House and cool a drone motor's speed controller, out on the arm in the propeller's downwash. Datum: the top of the 2 mm base plate that closes it from below, under the board's centre; x points to the motor.

- Board: 176 x 74 x 1.6 mm, parts facing down, its bare upper face at z 23.6. M3 screws at (±83, ±28) and (34, ±12). Supply connectors at (−54, ±6.5) and phase leads at (20, −29), (20, −6) and (20, 17) are soldered through it.
- Transistors and shunts lie in three strips, 17 x 68 mm, under that face at x 2.5, 48 and 65.5. They shed 90 W through 0.8 mm of gap filler, 3.5 W/mK.
- Three phase sockets, 9 mm across and 15 long, leave toward the motor at z 7, y 0 and ±14.
- M4 screws come from below at x 100, y ±37, and at x −88, −26 and 36, y ±45.5.
- Blades pass at z 56.

It must keep out spray and wash water. 12,000 a year.

Fins, a hollow, bosses and a seal groove in one piece, 12,000 times a year: that is a die casting, in A380.

Heat leaves upward. The ceiling comes down to 0.8 mm above the board over the three hot strips, so the filler costs only 90 W x 0.0008 / (3.5 x 0.00347) = 6 K. Beside them it is recessed to clear soldered leads. Eleven fins, 2.6 mm thick and 9 high, stand above. Over the hot strips they are cut across every 20 mm, so air can also enter from the side. Their tips are 38 mm up, 18 mm under the blades.

The board seats on the corners and on two bosses. Round the open underside runs a groove, 2.6 x 1.5 mm, for a 2 mm O-ring, squeezed 25 % by the base plate. The flange outside it is 100 mm wide and 5.5 thick for the M4 threads.

A slide forms the motor end with its three socket holes, which are then reamed to 9 mm.

CAD program (FreeCAD, mm):

```python
"""Controller case. The origin is on the arm tube's axis, under the motor; the brief's datum lies at x -222, z 32."""

import math

import FreeCAD as App
import Part
from FreeCAD import Vector

PITCH = {3: 0.5, 4: 0.7, 5: 0.8, 6: 1.0, 8: 1.25}  # ISO 261 coarse threads
DECK_Z = 30
DECK_W = 88
ESC_FROM, ESC_TO, ESC_W, ESC_BASE_T, ESC_TOP, FIN_TOP = -318, -116, 83, 2, 61, 70
FINS, FIN_PITCH, FIN_T, FIN_CUTS_X, FIN_CUT, FIN_CUT_Z = 11, 7.6, 2.6, range(-235, -130, 20), 5, 64
ESC_MID, ESC_ROOM, ESC_ROOM_R, ESC_FLANGE = -222, (182, 76), 7, (100, 5.5)
STRAP_X = -310
BASE_SCREWS_X = (-248, -186)
FLANGE_SCREW_Y = 45.5
ESC_END_SCREWS = [(-122, -37), (-122, 37)]
ESC_BOARD_Z = 54
ESC_SEAT = (79, 24)
ESC_BOARD_HOLES = [*[(x, y) for x in (-83, 83) for y in (-28, 28)], (34, -12), (34, 12)]
PHASE_Y, PHASE_Z, PHASE_HOLE, ESC_CEILING = (-14, 0, 14), 39, 9, 58.6
BOARD_T = 1.6
PHASE_SOCKET_L = 15
ESC_GROOVE = (2.6, 1.5)
ESC_LAND = 1
GAP_FILLER = (17, 68, 0.8)
ESC_RECESSES = ((-90.5, -6), (11, 30))
UP = Vector(0, 0, 1)
EAST, WEST = Vector(1, 0, 0), Vector(-1, 0, 0)
SIDES = (-1, 1)


def spots(points, z, x0=0):
    """Places at the points of a level."""
    return [Vector(x0 + x, y, z) for x, y in points]


def both_sides(half):
    return [*half, *[(-x, y) for x, y in reversed(half)]]


def holes(places, d, depth, way=UP):
    return [Part.makeCylinder(d / 2, depth, place, way) for place in places]


def tapped(places, d, depth):
    """Blind threads, drilled three pitches deeper."""
    return holes(places, d, depth) + holes(places, d - PITCH[d], depth + 3 * PITCH[d])


def outline(corners, z, grow=0.0):
    """A wire round square corners (x, y, radius), given counterclockwise, moved outwards by grow."""
    points = [Vector(x, y, z) for x, y, r in corners]
    count = len(points)
    rounds = []
    for k, (x, y, r) in enumerate(corners):
        before = (points[k] - points[k - 1]).normalize()
        after = (points[(k + 1) % count] - points[k]).normalize()
        turn = before.cross(after).z  # 1 at an outer corner, -1 at an inner one
        tip = points[k] + (before - after) * (turn * grow)
        r = r + turn * grow if r else 0
        middle = tip + (after - before) * (r * (1 - math.sqrt(0.5)))
        rounds.append((tip - before * r, middle, tip + after * r, r))
    edges = []
    for k, (start, middle, end, r) in enumerate(rounds):
        if r:
            edges.append(Part.Arc(start, middle, end).toShape())
        edges.append(Part.LineSegment(end, rounds[(k + 1) % count][0]).toShape())
    return Part.Wire(edges)


def drafted(corners, z, height, taper):
    """A block that narrows by the taper angle along its height."""
    shrink = abs(height) * math.tan(math.radians(taper))
    loft = Part.makeLoft([outline(corners, z), outline(corners, z + height, -shrink)], True, True)
    faces = []
    for face in loft.Faces:
        if not any(isinstance(edge.Curve, Part.Circle) for edge in face.Edges):
            # straight-edged sides are made true planes
            points = [vertex.Point for vertex in face.OuterWire.OrderedVertexes]
            face = Part.Face(Part.makePolygon(points + points[:1]))
        faces.append(face)
    return Part.Solid(Part.Shell(faces))


def panel(x, y, r=0):
    return [(x[0], y[0], r), (x[1], y[0], r), (x[1], y[1], r), (x[0], y[1], r)]


def cone(d0, d1, z0, z1, x, y):
    return Part.makeCone(d0 / 2, d1 / 2, z1 - z0, Vector(x, y, z0))


def flange_screws(along):
    return [(x, side * FLANGE_SCREW_Y) for x in along for side in SIDES]


def controller_room(grow=0.0):
    (long, wide) = ESC_ROOM
    return panel((ESC_MID - long / 2 - grow, ESC_MID + long / 2 + grow), (-wide / 2 - grow, wide / 2 + grow), ESC_ROOM_R + grow)


def controller_recess(x0, x1, step=0.0):
    """The room above the board from x0 to x1, clear of the seats at its corners."""
    x, y, r = ESC_SEAT[0] - step, ESC_SEAT[1] - step, 6.5 - step
    x0, x1, wide = x0 + step, x1 - step, ESC_ROOM[1] / 2 - 0.5 - step
    half = [(x1, y, r), (x, y, step), (x, wide, r)] if x1 > x else [(x1, wide, r)]
    half += [(-x, wide, r), (-x, y, step), (x0, y, r)] if x0 < -x else [(x0, wide, r)]
    corners = half + [(px, -py, pr) for px, py, pr in reversed(half)]
    return [(ESC_MID + px, py, pr) for px, py, pr in corners]


def controller_end_core():
    """What a slide forms in the case's outer end: a recess round the block for the phase sockets, and their holes."""
    y, low, deep = PHASE_Y[-1] + 7.5, DECK_Z + ESC_BASE_T + ESC_FLANGE[1] + 0.5, ESC_TO - ESC_MID - ESC_ROOM[0] / 2 - 4
    half = [(y, PHASE_Z + 7), (y, low), (y + 10, low), (y + 10, PHASE_Z + 9), (ESC_ROOM[1] / 2, PHASE_Z + 9), (ESC_ROOM[1] / 2, ESC_TOP - 3)]
    recess = drafted([(px, py, 1.5) for px, py in both_sides(half)], 0, -deep, 2.5)
    # x, y, z of the profile turn to y, z, x
    across_x = App.Placement(Vector(ESC_TO, 0, 0), App.Rotation(Vector(1, 1, 1), 120))
    core = [recess.transformed(across_x.toMatrix())]
    length = PHASE_SOCKET_L + 2
    for y in PHASE_Y:
        core.append(Part.makeCone((PHASE_HOLE - 1.6) / 2, (PHASE_HOLE - 0.6) / 2, length, Vector(ESC_TO - length, y, PHASE_Z), EAST))
    return core


def controller_hollow():
    """Room for the board, under a ceiling that comes down to the transistors; a groove for the O-ring round it; cored leads for two screws."""
    floor, seat, reach = DECK_Z + ESC_BASE_T, ESC_BOARD_Z + BOARD_T, ESC_ROOM[0] / 2 - 0.5
    hollow = [drafted(controller_room(), floor, seat - floor, 1)]

    # the bosses in the middle stay
    recess = Part.Face(outline(controller_recess(-reach, reach), seat)).extrude(Vector(0, 0, GAP_FILLER[2]))
    hollow.append(recess.cut(holes(spots(ESC_BOARD_HOLES[4:], seat, ESC_MID), 7, GAP_FILLER[2])))
    for span in ESC_RECESSES:
        hollow.append(drafted(controller_recess(*span, 0.3), seat + GAP_FILLER[2], ESC_CEILING - seat - GAP_FILLER[2], 3))

    groove = drafted(controller_room(ESC_LAND + ESC_GROOVE[0] + 0.07), floor, ESC_GROOVE[1], 5)
    hollow.append(groove.cut(drafted(controller_room(ESC_LAND - 0.07), floor, ESC_GROOVE[1], -5)))
    for x, y in ESC_END_SCREWS:
        hollow.append(cone(3.2, 2.6, floor, floor + 9, x, y))
    return hollow


def controller_casting():
    """A finned heat sink, hollow from below."""
    floor, high = DECK_Z + ESC_BASE_T, FIN_TOP - ESC_TOP
    fins = []
    for k in range(FINS):
        y = (k - FINS // 2) * FIN_PITCH
        fins.append(drafted(panel((ESC_FROM + 1.5, ESC_TO - 1.5), (y - FIN_T / 2, y + FIN_T / 2)), ESC_TOP, high, 2))
    cuts = [drafted(panel((x - FIN_CUT / 2, x + FIN_CUT / 2), (-DECK_W, DECK_W)), FIN_CUT_Z, high, -3) for x in FIN_CUTS_X]
    fins = [fin.cut(cuts) for fin in fins]

    flange, case = [
        drafted(panel((ESC_FROM, ESC_TO), (-wide / 2, wide / 2), 3), floor, top - floor, 1)
        for wide, top in ((ESC_FLANGE[0], floor + ESC_FLANGE[1]), (ESC_W, ESC_TOP))
    ]
    case = case.makeFillet(0.8, [e for e in case.Edges if e.BoundBox.ZMin > ESC_TOP - 0.01])
    case = case.fuse(flange).removeSplitter()
    bosses = [cone(10, 9, ESC_TOP - 1, FIN_CUT_Z + 0.5, ESC_MID + x, y) for x, y in ESC_BOARD_HOLES]
    case = case.multiFuse([solid for fin in fins for solid in fin.Solids] + bosses).removeSplitter()
    for tool in controller_hollow() + controller_end_core():
        case = case.cut(tool)
    return case.removeSplitter()


floor = DECK_Z + ESC_BASE_T
case = controller_casting()
drilled = tapped(spots(ESC_BOARD_HOLES, ESC_BOARD_Z + BOARD_T, ESC_MID), 3, 5.5)
drilled += tapped(spots(ESC_END_SCREWS, floor), 4, 10)
drilled += holes(spots(flange_screws([STRAP_X, *BASE_SCREWS_X]), floor), 4, ESC_FLANGE[1])
drilled += holes([Vector(ESC_TO, y, PHASE_Z) for y in PHASE_Y], PHASE_HOLE, PHASE_SOCKET_L + 3, WEST)
for hole in drilled:
    case = case.cut(hole)

result = case.removeSplitter()
Part.show(result)
```
